In a 72 V motor, the ends of the coils face an aluminium end plate across a narrow gap. Something must keep them apart electrically if a wire strays.

- The plate's recess is a flat-floored ring, 31 mm inside and 48.2 mm outside.
- The coils end 0.7 mm above the floor, between radii of 16.5 and 22.7 mm.
- Four insulating bushes, 3.28 mm across, pass through the floor at a radius of 20.8 mm. They stand at 90, 120, 180 and 240 degrees, and are pressed in from the other side later.
- The part must stay in place on the floor while the plate is fitted, without tools or screws.
- Needed: 1,500 a year.

With 0.7 mm between coil and floor, a thin film fits and still leaves an air gap. I use self-adhesive PET, 0.15 mm thick, which insulates far beyond 72 V and leaves 0.55 mm to the coils. The adhesive holds it on the floor during assembly.

The ring is 48 mm outside and 31.2 mm inside, 0.1 mm clear of the recess's walls all round. It therefore lies flat and still covers everything under the coils.

Four 3.8 mm holes clear the bushes, with 0.26 mm of play a side. Only a narrow rim of bare metal shows around them. The recess's walls let the disc lie 0.1 mm off centre, so in 3.4 mm holes, with 0.06 mm of play a side, a bush could catch the film by 0.04 mm and lift it. The walls don't set the disc's angle, so its holes are lined up by eye with those in the plate, until a rim of metal shows all round each. With the disc 0.1 mm off centre, 0.16 mm is left for that; 3.6 mm holes would leave only 0.06 mm. The gap beside a bush is then at most 0.52 mm wide, too narrow for the coils' 0.68 mm wire to drop into. The uneven spacing of the holes means that the disc fits at only one angle.

The outline and holes are laser-cut from sheet in one pass.

The part in build123d (millimetres):

```python
"""Rear insulating disc. Self-adhesive film on the end plate, behind the winding.
The adhesive is on the face at z = 0, which lies on the recess's floor; the holes' angles run anticlockwise as seen from the coils."""

import math
from build123d import *

lead_room = 0.6  # on diameter: the disc's holes over the plate's, so that no bush catches the film
film_t = 0.15
film_d = 48
disc_bore = 31.2
lead_r = 20.8
lead_way = 3.2
phase_angles = (120, 180, 240)
sensor_angle = 90


def around(r, angles, z=0):
    """Places on a circle, each with its X pointing outward."""
    return [Rot(0, 0, a) * Pos(r, 0, z) for a in angles]


def chamfered(line, inside=False):
    """A turned outline with its chamfers worked out; both of its ends run into end faces."""
    far = 1000 if inside else -1000
    full = [(far, line[0][1]), *line, (far, line[-1][1])]
    out = []
    for before, here, after in zip(full, full[1:], full[2:]):
        d, z = here[:2]
        if len(here) == 2:
            out.append((d, z))
            continue
        for other in (before, after):
            dr, dz = (other[0] - d) / 2, other[1] - z
            step = here[2] / math.hypot(dr, dz)
            out.append((d + 2 * dr * step, z + dz * step))
    return out


def half_section(outside, inside=None):
    """The sketch that a turned piece is revolved from."""
    back = chamfered(inside, True) if inside else [(0, outside[0][1]), (0, outside[-1][1])]
    points = [(d / 2, z) for d, z in chamfered(outside) + back[::-1]]
    return Plane.XZ * Face(Wire.make_polygon(points))


def sleeve(d, z, length, chamfer=0):
    """The outline of a plain cylinder or bore from z to the rear."""
    return [(d, z, chamfer), (d, z - length, chamfer)] if chamfer else [(d, z), (d, z - length)]


lead_angles = (*phase_angles, sensor_angle)


def make_front_disc():
    """The film's plain ring, before its holes are cut."""
    return plain_ring(film_d, disc_bore, film_t)


def plain_ring(d, bore, length, outer_chamfer=0, inner_chamfer=0):
    """A ring that stands on z = 0."""
    with BuildPart() as ring:
        revolve(half_section(sleeve(d, length, length, outer_chamfer), sleeve(bore, length, length, inner_chamfer)), Axis.Z)
    return ring.part


with BuildPart() as disc:
    add(make_front_disc())
    with Locations(around(lead_r, lead_angles, film_t)):
        Hole((lead_way + lead_room) / 2)

result = disc.part
```
